Last gear of a wheel drive in a household robot; it sits on the wheel's shaft in a greased case. Datum: the shaft collar's face, distances measured away from it.

- Mates with a 12-tooth pinion of glass-filled nylon: module 0.8, 20°, profile shift +0.3, on a centre distance of 22.4 mm, with teeth from 0 to 7.9 mm.
- Ratio 44 to 12.
- Shaft: 8 mm with two flats 6.2 mm apart, as far as 14.8 mm; a bearing's ring starts at 15 mm.
- On the pinion's axis a larger gear of 16.3 mm radius turns between 7.9 and 14 mm.
- Torque 0.5 N m rated, 1.8 N m peak in both directions, at 60 rpm.
- It must not shift on the shaft, and should run quietly.
- Needed: 60,000 a year.

At 60 rpm against a nylon pinion, acetal runs quietly and moulds with its teeth finished. The gear has 44 teeth of module 0.8 with a shift of -0.3, which cancels the pinion's and keeps the 22.4 mm centres.

At 1.8 N m the tooth force is 1.8 / 0.0176 = 102 N. The negative shift and the backlash thin the root to 1.44 mm, so with sharp corners there and all the load at one tooth's tip the form factor would be only about 0.27. Over a 7.5 mm face the root would see 102 / (7.5 x 0.8 x 0.27) = 63 MPa, barely under acetal's yield of some 65, and cracks could start in the corners as the load reverses. So the roots have a radius of 0.2 mm: it stays within the 0.2 mm clearance to the pinion's tips, and raises the form factor to about 0.30, which brings the root to 102 / (7.5 x 0.8 x 0.30) = 57 MPa. The face ends 0.4 mm before the larger gear.

The bore takes the shaft's two flats with 0.04 mm of interference and has a 1 mm lead-in. A hub extends the seat to 13.8 mm, which brings the peak pressure on the flats down to about 33 MPa. The larger gear passes 6.1 mm from the axis, so the hub is held to 11.6 mm at its end.

Recesses 2.4 mm deep on both faces leave a 2.7 mm web and a similar rim under the teeth, for even cooling.

The model, in build123d:

```python
"""Output gear. The shaft collar's face lies at z = -0.5, and the brief's distances run from it toward -z."""

import math
from build123d import *

DRAFT, LONG_DRAFT = 1, 0.6
BOSS = 6.2
SIDES = (1, -1)  # left, right
STAGES = [(0.5, 13, 55), (0.6, 13, 53), (0.8, 12, 44)]  # module, pinion, wheel: 63.2 to 1
SHIFT = 0.3
BACKLASH = 0.14
SHAFT_D = 8
SHAFT_FLAT = 3.1
JOURNAL_END = -15.3
SEAT_TIGHT = 0.04  # of wheel and output gear on the shaft
CUT = Mode.SUBTRACT


def slope(degrees):
    return math.tan(math.radians(degrees))


def prism(face, root, tip, draft=DRAFT, on=Plane.XY):
    """A face raised from the height root to tip, growing smaller by the draft."""
    face = Pos(Z=root) * face
    if (face.normal_at().Z > 0) != (tip > root):
        face = -face
    way = (0, 0, tip - root)
    return on.location * (Solid.extrude_taper(face, way, draft) if draft else Solid.extrude(face, way))


def turned(profile, at=(0, 0)):
    """A profile of (radius, height) points revolved about an upright axis."""
    return Pos(*at) * Solid.revolve(Face(Wire.make_polygon([(r, 0, z) for r, z in profile])), 360, Axis.Z)


def cones(places, root, tip, d=BOSS, draft=LONG_DRAFT, on=Plane.XY):
    """Bosses or cored pockets, d across at the tip."""
    foot = d / 2 + abs(tip - root) * slope(draft)
    return [on.location * turned([(0, root), (foot, root), (d / 2, tip), (0, tip)], at[:2]) for at in places]


def gear(module, teeth, shift, phase=0):
    """An involute spur gear as a face, with a tooth on +x; phase turns it by so many teeth."""
    pitch = module * teeth / 2
    base, tip, root = pitch * math.cos(math.radians(20)), pitch + module * (1 + shift), pitch - module * (1.25 - shift)
    involute = lambda r: math.sqrt(r**2 / base**2 - 1) - math.acos(base / r)
    half = lambda r: math.degrees((math.pi / 2 + 2 * shift * slope(20) - BACKLASH / 2) / teeth + involute(pitch) - involute(max(r, base)))
    radius = module / 4  # of the roots' corners; it just fills the clearance to the mating tips
    low, edges = max(base, root + radius), []
    corner = [(root + radius * (1 - math.sin(t)), half(low) + math.degrees(radius / root) * (1 - math.cos(t))) for t in (0, math.pi / 4, math.pi / 2)]
    for k in range(teeth):
        middle = (k + phase) * 360 / teeth
        for s in SIDES:
            edges.append(Edge.make_three_point_arc(*[polar(r, middle + s * half(r)) for r in (low, (low + tip) / 2, tip)]))
            edges.append(Edge.make_three_point_arc(*[polar(r, middle + s * a) for r, a in corner]))
            if root + radius < low:
                edges.append(Edge.make_line(polar(root + radius, middle + s * half(low)), polar(low, middle + s * half(low))))
        edges.append(Edge.make_line(polar(tip, middle - half(tip)), polar(tip, middle + half(tip))))
        edges.append(Edge.make_line(polar(root, middle + corner[-1][1]), polar(root, middle + 360 / teeth - corner[-1][1])))
    return Face(Wire(edges))


def two_flats(less=0):
    """The section of the wheel shaft's seats, with a flat toward +y and one toward -y; less comes off across it."""
    r, flat = (SHAFT_D - less) / 2, SHAFT_FLAT - less / 2
    x = math.sqrt(r**2 - flat**2)
    return Face(Wire([edge for s in SIDES for edge in (Edge.make_line((s * x, s * flat), (-s * x, s * flat)), Edge.make_three_point_arc((-s * x, s * flat), (-s * r, 0), (-s * x, -s * flat)))]))


def shaft_seat(mouth, end):
    """A bore that grips the wheel shaft's flats, with a lead-in."""
    inside = mouth + math.copysign(1, end - mouth)
    lead_in = Solid.make_loft([(Pos(Z=z) * two_flats(less)).outer_wire() for z, less in ((mouth, -0.6), (inside, SEAT_TIGHT))], ruled=True)
    add([lead_in, prism(two_flats(SEAT_TIGHT), inside, end, 0)], mode=CUT)


OUTPUT_Z = (JOURNAL_END + 1, -8, -0.5)

(module, _, teeth), (hub, low, high) = STAGES[2], OUTPUT_Z
with BuildPart() as wheel:
    add(prism(gear(module, teeth, -SHIFT), low, high, 0))
    for face, web in ((low, low + 2.4), (high, high - 2.4)):
        add(turned([(7, web), (13.6, web), (13.8, face), (6.8, face)]), mode=CUT)
    add(cones([(0, 0)], low, hub, 11.6))
    shaft_seat(high, hub)

result = wheel.part
```
